I need the running surface for the lip seal that keeps water out of the mower's wheel drive. Measure from the outer face of the outer axle bearing.

The part fits over an axle of 11.96 mm and fills the gap between that bearing's inner ring (17.1 mm outside) at 0 and the aluminium wheel hub at 14. An M8 nut clamps it there, so it is in the load path. The hub's face has a slot across it for the axle's cross pin, 4.6 mm wide and 25.6 long, and a 0.5 mm chamfer round its 12 mm bore. The seal, 16 x 30 x 7, is already in the housing from 3 to 10 when this part is pushed in from outside. The housing's nose ends at 11.5. It all turns at 40 rpm in wet, gritty grass, and no water may creep along the axle. Quantity: 100,000 a year.

A seal lip needs a smooth, round, hard surface that does not rust, and the clamp needs square ends. Turned stainless 420C gives the square ends and resists rust: outside and bore come from one chucking, and the piece is then faced to 14 mm.

Stainless 303 turns more easily but fails as a track for the lip. It cannot be hardened: it has about 20 HRC at most, where a lip in grit needs about 55, so grit would wear a groove. The 420C is hardened to about 55 HRC and tempered at no more than 200 °C to keep its resistance to rust. Turning also leaves a fine spiral that can pump water under the lip, so the 16 mm outside is then plunge-ground true to the bore, without twist, to Ra 0.2 to 0.8 µm. Passivation comes last, on the ground surface.

The body is 16 mm outside and 12 mm in the bore, a 2 mm wall of solid metal for the nut's load. At the bearing end the outside tapers by 1 mm over 2.5 mm, because this end passes through the fitted seal and a sharp edge would cut its lip. That makes the end 14 mm across, as a 16 mm shaft needs there; a taper of 0.5 mm would leave 15 mm, about the free bore of the lip. A radius of 1 mm leads into the 16 mm body and ends 0.3 mm short of the seal. Taper and radius are ground in the same plunge as the body, with a wheel dressed to their shape, so that grinding leaves no new edge between them. The area that bears on the bearing's inner ring, less the 0.3 mm chamfer round the ring's bore, is 29 mm², where the smaller taper would leave 52. That is less than the 36.6 mm² of the M8 thread, so the end is stressed 1.25 times as high as the thread. Steel of 55 HRC bears this, as the thread of the axle, in soft 303, yields long before it.

At the hub end there is a flange, 20 mm across and 2 thick. It raises the area that bears on the hub, less the hub's slot and chamfer, from 54 to 149 mm², which spares the soft aluminium. It starts at 12, so 0.5 mm stays free to the housing's nose. Retaining compound fills the 0.04 mm between bore and axle and closes that path to water.

CAD program (CadQuery, mm):

```python
"""Seal sleeve. The seal runs on it. The wheel's nut clamps hub, sleeve, inner rings and spacer against the axle's collar.
Stainless 420C, hardened to about 55 HRC; the outside, taper included, is plunge-ground without twist to Ra 0.2 to 0.8.
z runs outward along the axle; the outer bearing's outer face, 0 in the brief, lies at z = 39."""

import cadquery as cq

HUB_Z = (53, 64.5)
AXLE_D = 12
AXLE_BEARINGS = (17, 31)
AXLE_BEARING, AXLE_SEAL, SLEEVE_FLANGE = (12, 28, 8), (16, 30, 7), (20, 2)  # 6001 and DIN 3760

SLEEVE_Z = AXLE_BEARINGS[1] + AXLE_BEARING[2]


def sleeve_profile():
    """Its outside, (r, z), from the bearing to the hub; the taper leads it through the fitted seal."""
    r, (flange, t) = AXLE_SEAL[0] / 2, SLEEVE_FLANGE
    return [(r - 1, SLEEVE_Z), (r, SLEEVE_Z + 2.5), (r, HUB_Z[0] - t), (flange / 2, HUB_Z[0] - t), (flange / 2, HUB_Z[0])]


sleeve = (
    cq.Workplane("XZ")
    .polyline([(AXLE_D / 2, SLEEVE_Z), *sleeve_profile(), (AXLE_D / 2, HUB_Z[0])])
    .close()
    .revolve(360, (0, 0, 0), (0, 1, 0))
    # the taper's upper edge is rounded
    .edges(cq.selectors.NearestToPointSelector((0, 0, SLEEVE_Z + 2.5)))
    .fillet(1)
)

result = sleeve
```
